A short cross shaft takes a drive out through the side of a robot's wrist, from a mitre gear inside to a belt pulley outside. Design the housing for its bearings, to go in and out as one unit with the shaft. Distances are from the gears' apex.

The aluminium wrist has a 40 H7 bore from 28 to 58, with an O-ring step at the outer mouth and four M4 threads on a 52 circle. The 10 mm shaft runs in two 6000 bearings (26 × 8), from 35 to 43 and from 51 to 59, with a 14 × 26 × 7 lip seal between. The gear's 22 mm hub reaches in to 34. A pulley with a 42 mm rim starts at 64, and its belt's edge runs at 66.5.

Gear and belt each push with about 165 N. It gets warm in there. Two per robot, 600 a year.

Steel is chosen for the bearings' grip. An aluminium seat that warms by 50 K would open about 0.014 mm more than the bearing, and the press is only 0.01.

- One 25.99 mm bore takes both bearings and the seal from outside, so they share one axis. A circlip groove at 59 closes the stack.
- Inside, the bore narrows to 23.5 mm. That gives the first bearing a shoulder and still clears the gear's 22 mm hub.
- The 39.96 mm spigot slides into the wrist by hand, and the flange closes the O-ring's step.
- The flange is 4 mm thick and is held by M4 button heads (ISO 7380). Socket heads would end at 66, half a millimetre under the belt. That is too little: the pulley's rim is 2 mm thick, so a belt that runs against it also comes in to 66 and could rub on them. The button heads are 2.2 mm high, end at 64.2 and stay 1.8 mm clear. They are 7.6 mm across, which leaves 1.2 mm beside the pulley's rim.
- It is 60 mm across, just enough for the heads. They reach out to 59.6 and the flat face to 59, so each overhangs the edge's chamfer by 0.3 mm, which costs it little of its seat.

C45 bar is turned: spigot first, then seat and flange from soft jaws on that spigot.

The model, in build123d:

```python
"""Cartridge."""

from math import cos, radians, sin, tan
from types import SimpleNamespace as Sizes
from build123d import *

LEAD_IN = 0.5
SEAL_CONE = (1, 2)  # its drop and its length
SLIP = 0.04  # comes off a spigot that is pushed in by hand
GRIP = 0.01  # a bearing's k5 journal is so much over its size, an M7 seat as much under, and an N7 seat twice as much
SMALL_SEAT = 30  # seats up to this size are M7, and the larger ones N7
DRILL_POINT = 140
CLEARANCE = {3: 3.4, 4: 4.5, 5: 5.5, 6: 6.6, 8: 9, 10: 11, 12: 13.5, 16: 18}
COUNTERBORE = {3: 6.5, 4: 8, 5: 10, 6: 11, 8: 15, 12: 20}
CORD = Sizes(d=2, wide=1.6, deep=2.7)  # an O-ring, and the step at a bore's mouth that squeezes it 20 %
BEARINGS = {"6000": (10, 26, 8), "6002": (15, 32, 9), "6003": (17, 35, 10), "6200": (10, 30, 9), "6806": (30, 42, 7),
            "6908": (40, 62, 12), "6912": (60, 85, 13), "6813": (65, 85, 10)}
SEAT = {size: d - (GRIP if d <= SMALL_SEAT else 2 * GRIP) for size, (_, d, _) in BEARINGS.items()}
WIDTH = {size: wide for size, (_, _, wide) in BEARINGS.items()}
MITRE = Sizes(back=34, key_at=25, hub=6, shim=1)  # from the apex; the shim between hub and bearing is picked to set the backlash
MITRE_BEARING = MITRE.back + MITRE.shim
WRIST = Sizes(side=58, fork=43, cheek=30, throat=690, corner=10, room=(528, 668, 28, 34), boss=42, relief=25, ports_x=585, ports_z=46.5)
CARTRIDGE = Sizes(d=40, start=28, flange_d=60, flange=4, pcd=52, m=4, throat=23.5, bearings=(MITRE_BEARING, 51))  # its screws have button heads, ISO 7380, to clear the belt
TRUNNION = Sizes(seat=34, flange_d=82, pcd=74, shoulder=65, notch=10, notch_at=29)  # another housing with the same bore; only its seat and screw circle are read here
CIRCLIP = Sizes(groove=27.2, wide=1.3, thick=1.2, bore=22.5, gap=5)  # DIN 472, 26
UP = (0, 0, 1)
LEFT = (0, 1, 0)
FRONT = (1, 0, 0)
STANDING = (Align.CENTER, Align.CENTER, Align.MIN)
CUT = Mode.SUBTRACT


def facing(normal, x=0, y=0, z=0):
    """A plane that looks along normal. LEFT is drawn in (x, -z), FRONT in (y, z) and UP in (x, y)."""
    return Plane((x, y, z), x_dir=LEFT if normal[0] else FRONT, z_dir=normal)


def polar(radius, angle):
    return radius * cos(radians(angle)), radius * sin(radians(angle))


def circle_of(pcd, count, start=None):
    """Evenly spaced spots; they straddle the x axis unless the first one's angle is given."""
    start = 180 / count if start is None else start
    return [polar(pcd / 2, start + 360 * k / count) for k in range(count)]


def outline(points):
    """A polygon through (u, v) or (u, v, corner radius)."""
    with BuildSketch(mode=Mode.PRIVATE) as sketch:
        flat = [p[:2] for p in points]
        turning = sum(a[0] * b[1] - a[1] * b[0] for a, b in zip(flat, flat[1:] + flat[:1]))
        Polygon(*(flat if turning > 0 else flat[::-1]), align=None)
        for u, v, radius in (p for p in points if len(p) == 3):
            fillet(sketch.vertices().sort_by_distance((u, v, 0))[0], radius)
    return sketch.sketch


def prism(shape, plane, length, mode=Mode.ADD, taper=0, edge=0):
    """Extrudes a sketch or a list of points from a plane; edge rounds the far end."""
    sketch = outline(shape) if isinstance(shape, list) else shape
    solid = extrude(plane * sketch, length, dir=plane.z_dir, taper=taper, mode=Mode.PRIVATE).solid()
    if edge:
        solid = solid.fillet(edge, solid.faces().sort_by(Axis(plane.origin, plane.z_dir * length))[-1].edges())
    add(solid, mode=mode)


def turned(points, plane=Plane.XY, mode=Mode.ADD):
    """Revolves (radius, height) points about a plane's normal."""
    section = Plane(plane.origin, x_dir=plane.x_dir, z_dir=-plane.y_dir) * outline(points)
    return revolve(section, Axis(plane.origin, plane.z_dir), mode=mode)


def rod(d, start, end, plane=Plane.XY, mode=Mode.ADD):
    with Locations(plane.offset(start)):
        Cylinder(d / 2, end - start, align=STANDING, mode=mode)


def stepped(start, *steps, cones=()):
    """The outside of a shaft through (diameter, end) steps, with a lead-in at each free edge.
    The diameters in cones end in a flat cone, over which a seal's lip comes on."""
    points = []
    for k, (d, end) in enumerate(steps):
        before = steps[k - 1][0] if k else 0
        after = steps[k + 1][0] if k + 1 < len(steps) else 0
        r, (drop, long) = d / 2, SEAL_CONE if d in cones else (LEAD_IN, LEAD_IN)
        first = [(r - drop, start), (r, start + long)] if k == 0 else [(r - LEAD_IN, start), (r, start + LEAD_IN)]
        points += first if d - before > 4 * LEAD_IN else [(r, start)]
        points += [(r, end - long), (r - drop, end)] if d - after > 4 * LEAD_IN else [(r, end)]
        start = end
    return points


def shaft(points, plane=Plane.XY):
    turned([(0, points[0][1]), *points, (0, points[-1][1])], plane)


def drilled(plane, spots, d, depth, through=True):
    return Sizes(kind="drill", plane=plane, spots=spots, d=d, core=d, depth=depth, drill=depth, through=through, sink=0)


def clear(plane, spots, m, depth, sink=0):
    """Clearance holes for screws of size m, counterbored by sink."""
    holes = drilled(plane, spots, CLEARANCE[m], depth)
    holes.m, holes.sink, holes.sink_d = m, sink, COUNTERBORE.get(m)
    return holes


def bored(plane, *steps, fits=(), sealed=False, lead=LEAD_IN):
    """A bore of (diameter, depth) steps. fits names the H7, M7 and N7 diameters; sealed puts an O-ring's step at the mouth."""
    steps = [(steps[0][0] + 2 * CORD.wide, CORD.deep)] * sealed + list(steps)
    chamfers = [lead if k == 0 else LEAD_IN * (d in fits and steps[k - 1][0] - d >= 6) for k, (d, _) in enumerate(steps)]
    return Sizes(kind="bore", plane=plane, spots=[(0, 0)], steps=steps, fits=fits, chamfers=chamfers)


def hole_profile(holes):
    """Half the section of one hole or bore, from its mouth down."""
    if holes.kind == "bore":
        points, top = [], 0
        for (d, depth), lead in zip(holes.steps, holes.chamfers):
            points += [(d / 2 + lead, -top), (d / 2, -top - lead)] if lead else [(d / 2, -top)]
            points.append((d / 2, -depth))
            top = depth
        return [(0, 0), *points, (0, -top)]
    r, core = holes.d / 2, holes.core / 2
    points = [(holes.sink_d / 2, 0), (holes.sink_d / 2, -holes.sink)] if holes.sink else []
    points += [(r, -holes.sink), (r, -holes.depth)]
    if holes.through:
        return [(0, 0), *points, (0, -holes.depth)]
    if core < r:
        points += [(core, -holes.depth), (core, -holes.drill)]
    return [(0, 0), *points, (0, -holes.drill - core / tan(radians(DRILL_POINT / 2)))]


def slot_outline(slot):
    start, end = (Vector(spot) for spot in slot.spots)
    with BuildSketch(mode=Mode.PRIVATE) as sketch:
        SlotCenterPoint((start + end) / 2, end, slot.d)
    return sketch.sketch


def machine(*features):
    """Cuts hole patterns, bores and slots into the piece that is being built."""
    for feature in features:
        if feature.kind == "slot":
            prism(slot_outline(feature), feature.plane.offset(-feature.depth), feature.depth + LEAD_IN, CUT)
            continue
        cutter = turned(hole_profile(feature), mode=Mode.PRIVATE)
        with Locations(feature.plane), Locations(*feature.spots):
            add(cutter, mode=CUT)


CARTRIDGE_END = WRIST.side + CARTRIDGE.flange
CIRCLIP_AT = CARTRIDGE.bearings[1] + WIDTH["6000"]
CARTRIDGE_BORE = bored(facing(UP, z=CARTRIDGE_END), (SEAT["6000"], CARTRIDGE_END - CARTRIDGE.bearings[0]),
                       (CARTRIDGE.throat, CARTRIDGE_END - CARTRIDGE.start), fits=(SEAT["6000"],))
CARTRIDGE_OUTSIDE = stepped(CARTRIDGE.start, (CARTRIDGE.d - SLIP, WRIST.side), (CARTRIDGE.flange_d, CARTRIDGE_END))
CARTRIDGE_SCREWS, TRUNNION_SCREWS = (clear(facing(UP, z=seat + CARTRIDGE.flange), circle_of(pcd, 4), CARTRIDGE.m, CARTRIDGE.flange)
                                     for seat, pcd in ((WRIST.side, CARTRIDGE.pcd), (TRUNNION.seat, TRUNNION.pcd)))


def bearing_housing(outside, *features):
    with BuildPart() as housing:
        shaft(outside)
        machine(CARTRIDGE_BORE, *features)
        rod(CIRCLIP.groove, CIRCLIP_AT, CIRCLIP_AT + CIRCLIP.wide, mode=CUT)
    return housing.part


result = bearing_housing(CARTRIDGE_OUTSIDE, CARTRIDGE_SCREWS)
```
